On the top of a robot's connector box is a hand hole of 50 × 190 mm, through which a fitter reaches a switch. It needs a cover that keeps out water and spatter. All sizes count from the hole's centre and from the machined face round it, which is 97.5 × 243.5 mm. A foam seal lies in a rebate of 66 × 206 and stands 1 mm proud. Six M5 threads lie at ±40 across and at 0 and ±96 along. A bracket on the turning turret sweeps over the whole area 10 mm above the face, and must clear cover and screw heads by 3 mm at least. The yearly need is 1,500.

The sweeping bracket sets the height: cover and screw heads may take 7 mm together. A flat 3 mm sheet under M5 button heads of 2.75 mm takes 5.75, which leaves 4.25. A handle or a raised rib would use up that gap.

The sheet is 94 × 240 with 8 mm corners, 1.7 mm inside the face all round, so no edge overhangs to catch a sleeve. It covers the rebate and pulls the foam down until steel meets iron. The screws are 96 mm apart at most, a span over which 3 mm steel stays flat against soft foam. Their 5.5 mm holes lie outside the seal, so no water gets in along the threads.

It is laser-cut from S235, tumbled and painted.

The part in FreeCAD (millimetres):

```python
"""Tower lid."""

import FreeCAD as App
import Part
from FreeCAD import Vector


def centred(length, width, r):
    """A face centred on the origin, with rounded corners."""
    x, y = length / 2, width / 2
    k = r * (1 - 0.5 ** 0.5)
    edges = [
        Part.LineSegment(Vector(-x + r, -y, 0), Vector(x - r, -y, 0)),
        Part.Arc(Vector(x - r, -y, 0), Vector(x - k, -y + k, 0), Vector(x, -y + r, 0)),
        Part.LineSegment(Vector(x, -y + r, 0), Vector(x, y - r, 0)),
        Part.Arc(Vector(x, y - r, 0), Vector(x - k, y - k, 0), Vector(x - r, y, 0)),
        Part.LineSegment(Vector(x - r, y, 0), Vector(-x + r, y, 0)),
        Part.Arc(Vector(-x + r, y, 0), Vector(-x + k, y - k, 0), Vector(-x, y - r, 0)),
        Part.LineSegment(Vector(-x, y - r, 0), Vector(-x, -y + r, 0)),
        Part.Arc(Vector(-x, -y + r, 0), Vector(-x + k, -y + k, 0), Vector(-x + r, -y, 0)),
    ]
    return Part.Face(Part.Wire([e.toShape() for e in edges]))


TOWER_LID_SIZE = (94, 240, 3)
TOWER_LID_SCREWS = tuple((x, y) for x in (-40, 40) for y in (-96, 0, 96))


def cut_holes(part, spots, d, depth=25):
    """Laser-cut holes through the sheet."""
    return part.cut([Part.makeCylinder(d / 2, 2 * depth, Vector(x, y, -depth)) for x, y in spots])


def make_tower_lid():
    part = centred(*TOWER_LID_SIZE[:2], 8).extrude(Vector(0, 0, TOWER_LID_SIZE[2]))
    return cut_holes(part, TOWER_LID_SCREWS, 5.5)


result = make_tower_lid()
Part.show(result)
```
